- Closes the right end of a bench pump's sheet steel housing.
- The neighbour is a bent cover of 1.5 mm steel, 197 wide. Its outside profile, from the rear bottom corner: 75 high, 89 deep along the top, then down at 45 degrees to a front lip 14 high, 150 deep in all. The outer bend radius is 3.
- Inside, a ledge 125 long and 12 high needs a flat face low down; it carries about half of the 2.1 kg pump.
- The whole pump may be 220 wide.
- Hands carry it by its sides, and it is wiped with 70% ethanol, so there should be no open joint or sharp corner.
- 400 a year.

The end needs a flat, closed wall that can be joined to 1.5 mm steel without a gap. I use the same 1.5 mm DC01, laser cut, with no bends and no holes.

The plate covers the cover's end instead of sitting inside it. Its outline is therefore the cover's full outside profile, including the 3 mm corners, and the seam runs along an outside corner where a TIG torch reaches it. Two such plates bring the width to 200, inside the 220.

After welding, the outer edge is ground to a 1.2 radius. That is less than the plate's thickness, so the rounding stays within the plate, and the corner is smooth for hands and wiping. The bare inner face takes the spot-welded ledge. Powder coat follows the welding, so it covers the seam as well.

CAD program (build123d, mm):

```python
"""Right side. The origin is on the inner face, level with the top edge and 22 in front of the rear edge; x runs to the rear, y up and z outward."""

import math
from build123d import *

HEIGHT = 75
LIP = 14
FRONT, REAR = -128, 22
SHEET, BEND_R = 1.5, 1.5
SEAM_R = 1.2  # the welded corners are ground round
DECK_FRONT = FRONT + HEIGHT - LIP  # the face slopes at 45 degrees


def rounded(*corners):
    """A polygon of (x, y) or (x, y, radius) corners."""
    with BuildSketch() as outline:
        Polygon(*[c[:2] for c in corners], align=None)
        for x, y, radius in (c for c in corners if len(c) == 3):
            fillet(outline.vertices().sort_by_distance((x, y, 0))[0], radius)
    return outline.sketch.face() if outline.sketch.face().normal_at().Z > 0 else -outline.sketch.face()


def housing_outline(inset=0):
    radius, mitre = BEND_R + SHEET - inset, inset * math.tan(math.radians(22.5))
    return rounded((REAR - inset, -HEIGHT), (REAR - inset, -inset, radius), (DECK_FRONT + mitre, -inset, radius),
                   (FRONT + inset, LIP - HEIGHT - mitre, radius), (FRONT + inset, -HEIGHT))


with BuildPart() as side:
    extrude(housing_outline(), SHEET)
    fillet(side.faces().sort_by(Axis.Z)[-1].edges(), SEAM_R)

result = side.part
```
